A post tilts 15° on this axle every few seconds. Zero is the middle of the post's boss, plus to the right.

The boss reaches from −32 to +32, bored 12 H7, with a 5 mm cross pin at −22 that makes post and axle turn together. Outside it, two bronze bushes, 12 H7, carry the axle; their outer flange faces are at −50.5 and +57.5. The axle goes in from the right and must keep the post from wandering sideways.

Left of the bushes sits a steel flag for a position switch, 12 mm thick with a 10 mm square hole. It must follow the post without play. A washer and an M10 nut close that end. There is 20 mm free to the right of the bushes.

Leaning on the post loads the left bush with 2.8 kN, its centre 12.5 mm from the boss. Twelve a year.

The bending sets the material: 2.8 kN × 12.5 mm is 35 N·m, about 205 MPa in a 12 mm shaft. So it is turned from heat-treated 42CrMo4, with the journal ground to 11.98 mm.

A head of nearly 20 mm diameter runs on the right flange and the flag on the left one. Shoulder and square's end are 108.2 mm apart, which leaves 0.2 mm of end play over the flanges. The head is 10 mm long and has flats 17 mm apart, to turn the cross hole into line with the boss.

The square measures 9.95 mm and is 0.6 mm shorter than the flag is thick, so the nut clamps the flag against the square's shoulder and takes out the play. That shoulder is only about 1 mm wide, so the nut must be drawn up lightly, to 10 N·m. So light a nut can work loose as the post swings to and fro, so it goes on with medium thread locker. A relief separates thread and square, and a groove under the head lets the grinding wheel run out.

CAD program (OpenSCAD, mm):

```openscad
// Tilt axle. The nut clamps the flag collar on the square's shoulder; head and collar run on the bushes' flanges.

$fn = 96;
eps = 0.01;

LEAD = 0.5;
PIVOT = 12;  // bores are H7; the play comes off the shaft
PIVOT_PLAY = 0.02;
PLAY = 0.05;
BUSH_T = 3;
END_FLOAT = 0.2;
BOSS_L = 64;
CROSS_PIN = 5;
CROSS_PIN_X = -22;
LEFT_EAR_T = 15;
RIGHT_EAR_T = 22;
EAR_GAP = 0.5;
FLAG_T = 12;
NUT_D = 20;
NUT_FLATS = 17;
AXLE_HEAD_L = 10;
AXLE_FLAT_L = 6;
SQUARE = 10;
SQUARE_SHORT = 0.6;
AXLE_M = 10;
AXLE_THREAD = 14;
AXLE_RELIEF = 3;
AXLE_RELIEF_D = 7.7;
EAR_X = BOSS_L / 2 + EAR_GAP;  // inner faces
BRACKET_LEFT = -EAR_X - LEFT_EAR_T;
BRACKET_RIGHT = EAR_X + RIGHT_EAR_T;
POST_SQUARE = BRACKET_LEFT - BUSH_T - END_FLOAT / 2;
POST_SHOULDER = BRACKET_RIGHT + BUSH_T + END_FLOAT / 2;
FLAG_X = POST_SQUARE - FLAG_T;

// A body of revolution about z through [diameter, z] corners.
module turned(outline) {
    rotate_extrude()
        polygon([for (p = outline) [p[0] / 2, p[1]]]);
}

// Cuts two flats on a round along z.
module spanner_flats(across, top, length) {
    for (side = [-1, 1])
        translate([side * across - across / 2, -across / 2, top - length])
            cube([across, across, length + eps]);
}

// Along z, with its origin at the post's middle: a thread, a square for the collar,
// the journal, and a head whose flats clock the cross hole.
module axle(collar_face, square_end, shoulder, end) {
    d = PIVOT - PIVOT_PLAY;
    head = NUT_D - PLAY;
    // Where the thread begins and ends.
    start = collar_face + SQUARE_SHORT - AXLE_RELIEF;
    tip = start - AXLE_THREAD;

    difference() {
        turned([
            [0, tip], [AXLE_M - 2, tip], [AXLE_M, tip + 1], [AXLE_M, start],
            [AXLE_RELIEF_D, start], [AXLE_RELIEF_D, start + AXLE_RELIEF],
            [d - 0.6, start + AXLE_RELIEF], [d, start + AXLE_RELIEF + 0.3],
            [d, shoulder - 2], [PIVOT - 0.6, shoulder - 2], [PIVOT - 0.6, shoulder],  // run-out for the grinding wheel
            [head - 2 * LEAD, shoulder], [head, shoulder + LEAD],
            [head, end - LEAD], [head - 2 * LEAD, end], [0, end]
        ]);

        translate([0, 0, start + eps])
            linear_extrude(square_end - start - eps)
                difference() {
                    circle(PIVOT);
                    square(SQUARE - PLAY, center = true);
                }

        spanner_flats(NUT_FLATS, end, AXLE_FLAT_L);
    }
}

difference() {
    axle(FLAG_X, POST_SQUARE, POST_SHOULDER, POST_SHOULDER + AXLE_HEAD_L);

    translate([0, 0, CROSS_PIN_X])
        rotate([90, 0, 0])
            cylinder(d = CROSS_PIN, h = PIVOT + 2 * eps, center = true);
}
```
